At the rear of a robot's deck we need an upright panel for everything that staff touch or service there. Datum: deck top on the centreline; x across, z up; mm.

The rear cover has two filter windows, 126 square, at (±142, 95), and a hatch 124 wide and 156 high centred at (0, 94). Behind each window goes a 120 fan with M4 screws on a 105 square. Within the hatch must fit a battery isolator (64 square, M4 on 52), an IEC C14 mains inlet with M3 screws 40 apart, and a 22 mm brake release switch. An M5 earth stud, reached from inside, must bond panel, deck and inlet.

The deck is 5 mm bare aluminium and can be tapped; its rear edge is the panel's outer face. Inside the cover there is room 230 each side and 215 high. Hands push or pull with 50 N. 300 a year.

Earthing points to bare aluminium on the bare aluminium deck. The panel is 2 mm 5052, laser cut with all its openings and bent once, so no hole needs a second setting.

It is 424 mm wide, 10 mm beyond each fan, and 180 mm high. The foot turns inward and has four M5 holes. A 50 N push on the isolator, 132 mm up, gives 6.6 N m; over the whole bend that is 23 MPa.

The fans draw air in through 114 mm holes behind their windows. Between them, the isolator sits high at (15, 132), the inlet low at (-28, 42) where its cord hangs clear of the knob, and the release switch at (-38, 90). The earth stud is beside them at (-70, 60), close to the inlet, so that its lead is short. The upper corners are rounded by 10 mm.

CAD program (CadQuery, mm):

```python
"""Service panel. Stands across the rear of the deck. The origin is on the floor, on the robot's centreline:
the deck's top is z = 350, the panel's outer face is y = 434, and the nose points to -y."""

import cadquery as cq

BUTTON_HOLE = 22.5
THIN = 2  # sheet thickness
DECK_Z = 345
DECK_T = 5
DECK_TOP = DECK_Z + DECK_T
PANEL_Y, PANEL_X, PANEL_TOP, FAN_X, FAN_Z = 432, 212, 530, 142, 445
FAN_BORE = 114
FAN_HOLES = 105
ISOLATOR_AT, INLET_AT, RELEASE_AT, EARTH_AT = (15, 482), (-28, 392), (-38, 440), (-70, 410)  # x, z on the service panel
CLEAR = {3: 3.4, 4: 4.5, 5: 5.5}  # clearance holes
BEND_RADIUS = 2  # inside the bend


def grid(pitch, at=(0, 0)):
    """Two or four places about a middle."""
    return sorted({(at[0] + i * pitch[0] / 2, at[1] + j * pitch[1] / 2) for i in (-1, 1) for j in (-1, 1)})


PANEL_SCREWS = [(x, PANEL_Y - 16) for x in (-190, -55, 55, 190)]

fans = grid((2 * FAN_X, 0), (0, FAN_Z))
outer_y = PANEL_Y + THIN
bend_top = DECK_TOP + THIN + BEND_RADIUS
face = cq.Workplane("XZ", origin=(0, outer_y, 0))

# the bent sheet
panel = (
    cq.Workplane("YZ")
    .moveTo(PANEL_Y - 26, DECK_TOP)
    .lineTo(PANEL_Y - BEND_RADIUS, DECK_TOP)
    .tangentArcPoint((outer_y, bend_top), relative=False)
    .lineTo(outer_y, PANEL_TOP)
    .lineTo(PANEL_Y, PANEL_TOP)
    .lineTo(PANEL_Y, bend_top)
    .tangentArcPoint((PANEL_Y - BEND_RADIUS, DECK_TOP + THIN), relative=False)
    .lineTo(PANEL_Y - 26, DECK_TOP + THIN)
    .close()
    .extrude(PANEL_X, both=True)
    .edges("|Y and >Z")
    .fillet(10)
)

screw_holes = (
    cq.Workplane("XY", origin=(0, 0, DECK_TOP))
    .pushPoints(PANEL_SCREWS)
    .circle(CLEAR[5] / 2)
    .extrude(THIN)
)
panel = panel.cut(screw_holes)

inlet = cq.Sketch().push([INLET_AT]).rect(27.6, 20).reset().vertices().fillet(2)  # IEC 60320 C14

panel = (
    panel.copyWorkplane(face)
    .pushPoints(fans)
    .circle(FAN_BORE / 2)
    .cutBlind(THIN)
    .pushPoints([place for fan in fans for place in grid((FAN_HOLES, FAN_HOLES), fan)] + grid((52, 52), ISOLATOR_AT))
    .circle(CLEAR[4] / 2)
    .cutBlind(THIN)
    .pushPoints([ISOLATOR_AT])
    .circle(44 / 2)
    .cutBlind(THIN)
    .pushPoints(grid((40, 0), INLET_AT))
    .circle(CLEAR[3] / 2)
    .cutBlind(THIN)
    .pushPoints([RELEASE_AT])
    .circle(BUTTON_HOLE / 2)
    .cutBlind(THIN)
    .pushPoints([EARTH_AT])
    .circle(5 / 2)
    .cutBlind(THIN)
)
panel = panel.cut(face.placeSketch(inlet).extrude(THIN))

result = panel
```
